Background: two tie rods in a robot arm end in ball-jointed eyes. Each of the four eyes needs a pin that stands out from a flat boss.

- Boss: aluminium at three places, steel at the fourth. 16 mm bore, 7 deep; four M4 threads on a 32 mm circle.
- Eye: its ball has a 16 mm bore and is 21 mm wide, with end faces about 19.4 mm across. The ball's middle must stand 23 mm from the boss. The eye is 38 mm across and tilts a little.
- The ball is held by a washer of 24 mm and an M8 screw, and must not slip on the pin.
- Load: 1.5 kN across the pin, push and pull.
- Rods come off for service, so the pin must stay in place without them.
- 1200 a year.

I screw the pin to its boss by a flange, because a thread in aluminium at the pin's root would work loose under push and pull. The flange is 43 mm across and 10 thick, with a 15.98 mm spigot behind it.

With 1.5 kN at 23 mm, the boss sees 35 N m. The hardest-pulled M4 takes about 0.55 kN from that, well below its preload. The 16 mm shank sees about 40 MPa where it leaves its shoulder. Heat-treated 42CrMo4 has margin and resists fretting under the ball.

The shoulder is 20 mm across and 2.5 high. Its edge is chamfered by 0.5 mm, so a flat of 19 mm backs the ball's face, all but the outermost 0.2 mm, and holds the eye off the flange. The M4 heads sink 4.5 mm, so the tilting eye misses them.

The shank ends 0.3 mm short of the ball's far face. The washer therefore clamps the ball, and not the pin. At 1200 a year, all four places share one piece turned from bar.

CAD program (CadQuery, mm):

```python
"""Rod pin."""

import math
import cadquery as cq

LEAD = 0.5
PLAY = 0.02
DRILL_POINT = 140
PITCH = 1.25
CLEAR = 4.5
COUNTERBORE = 8
PIN_FLANGE = 43
PIN_FLANGE_THICK = 10
PIN_SHOULDER = 2.5
PIN_PILOT = 16
ROD = 20
ROD_THREAD = 16
BALL_WIDTH = 21
PIN_SEAT = BALL_WIDTH / 2 + PIN_SHOULDER + PIN_FLANGE_THICK  # from the rod's plane to the face that carries its pin


def drill_point(d):
    return d / 2 / math.tan(math.radians(DRILL_POINT / 2))


def turned(*outline):
    """The solid that an outline of (radius, z) sweeps about Z."""
    return cq.Workplane("XZ").polyline(outline).close().revolve(360, (0, 0, 0), (0, 1, 0))


PIN_END = PIN_SEAT + BALL_WIDTH / 2  # the washer's face, where the ball ends

start, top = -6, PIN_END - 0.3
shoulder = PIN_FLANGE_THICK + PIN_SHOULDER
pilot_r = (PIN_PILOT - PLAY) / 2
flange_r = PIN_FLANGE / 2
rod_r = ROD / 2
thread_r = (ROD_THREAD - PLAY) / 2

piece = turned(
    (0, start),
    (pilot_r - LEAD, start),
    (pilot_r, start + LEAD),
    (pilot_r, 0),
    (flange_r - LEAD, 0),
    (flange_r, LEAD),
    (flange_r, PIN_FLANGE_THICK - LEAD),
    (flange_r - LEAD, PIN_FLANGE_THICK),
    (rod_r, PIN_FLANGE_THICK),
    (rod_r, shoulder - LEAD),
    (rod_r - LEAD, shoulder),
    (thread_r, shoulder),
    (thread_r, top - LEAD),
    (thread_r - LEAD, top),
    (0, top),
)

# pin screws
piece = (
    piece.copyWorkplane(cq.Workplane("XY", origin=(0, 0, PIN_FLANGE_THICK)))
    .polarArray(16, 0, 360, 4)
    .cboreHole(CLEAR, COUNTERBORE, 4.5, depth=PIN_FLANGE_THICK)
)

# end screw
size, depth, drill = 8, 16, 6.8
deep = depth + 3 * PITCH
end_screw = turned(
    (0, 0.01),
    (size / 2, 0.01),
    (size / 2, -depth),
    (drill / 2, -depth),
    (drill / 2, -deep),
    (0, -deep - drill_point(drill)),
).translate((0, 0, top))

result = piece.cut(end_screw)
```
